- Job: hold the top of a thruster's strut at a set angle on a boat's deck, and keep the strut from dropping out of its well.
- Datum: the well's centre at deck level. The hole in the deck is 26.5 mm.
- The strut's head ends level with the deck. Four M3 studs stand up from it on a 9 mm radius, the first 30 degrees from the boat's long axis, anticlockwise seen from above.
- The deck has four M4 threaded inserts at ±22 mm both ways.
- Upward blows go into the float elsewhere. This part carries about 0.6 kg of strut and thruster, and a 50 N sideways knock on the thruster's nose, 73 mm from the strut's axis.
- A mooring eye begins 55 mm from the centre, along the boat.
- Sun and spray. Two needed a year.

The knock decides it: 50 N x 73 mm = 3.7 N m. Four studs at 9 mm take about 101 N each. In a 3 mm plate that is 101 / (3 x 3) = 11 MPa of bearing, which solid-printed PETG stands. Metal isn't needed, because blows from below don't reach this part.

The plate is a 76 mm square with 20 mm corners, turned 45 degrees. It reaches 45.5 mm along the boat, clear of the mooring eye. The stud holes are 3.4 mm and turned 30 degrees, so the plate itself sets the thruster's angle and nobody has to measure it. The deck screws have 4.5 mm holes.

The top edge is chamfered 0.6 mm. A low ring surrounds the studs, with four small raised pointers outside it. It prints flat on the bed.

CAD program (CadQuery, mm):

```python
"""Deck plate. It clocks the strut and keeps it from dropping; what pushes the strut up goes into the seat in the well."""

import cadquery as cq

PLATE_CORNER, PLATE_SIZE, PLATE_THICK, PLATE_SCREW, PLATE_POINTER = 20, 76, 3, 22, 28
TOE = 30
STUDS = 4
STUD_RADIUS = 9
M3_CLEAR = 3.4
M4_CLEAR = 4.5

plate = (
    cq.Workplane("XY")
    .rect(PLATE_SIZE, PLATE_SIZE)
    .extrude(PLATE_THICK)
    .edges("|Z")
    .fillet(PLATE_CORNER)
    .faces(">Z")
    .edges()
    .chamfer(0.6)
    .rotate((0, 0, 0), (0, 0, 1), 45)
)

ring = (
    cq.Workplane("XY", origin=(0, 0, 2))
    .circle(22.5)
    .circle(19)
    .extrude(4.9)
    .faces(">Z")
    .edges()
    .fillet(1.2)
)

screw_holes = (
    cq.Workplane("XY")
    .rarray(2 * PLATE_SCREW, 2 * PLATE_SCREW, 2, 2)
    .circle(M4_CLEAR / 2)
    .extrude(PLATE_THICK)
)

stud_holes = (
    cq.Workplane("XY")
    .polarArray(STUD_RADIUS, TOE, 360, STUDS)
    .circle(M3_CLEAR / 2)
    .extrude(PLATE_THICK)
)

pointers = (
    cq.Workplane("XY", origin=(0, 0, PLATE_THICK))
    .polarArray(PLATE_POINTER, 0, 360, 4)
    .polygon(3, 8)
    .extrude(0.6)
)

result = plate.union(ring).cut(screw_holes).cut(stud_holes).union(pointers)
```
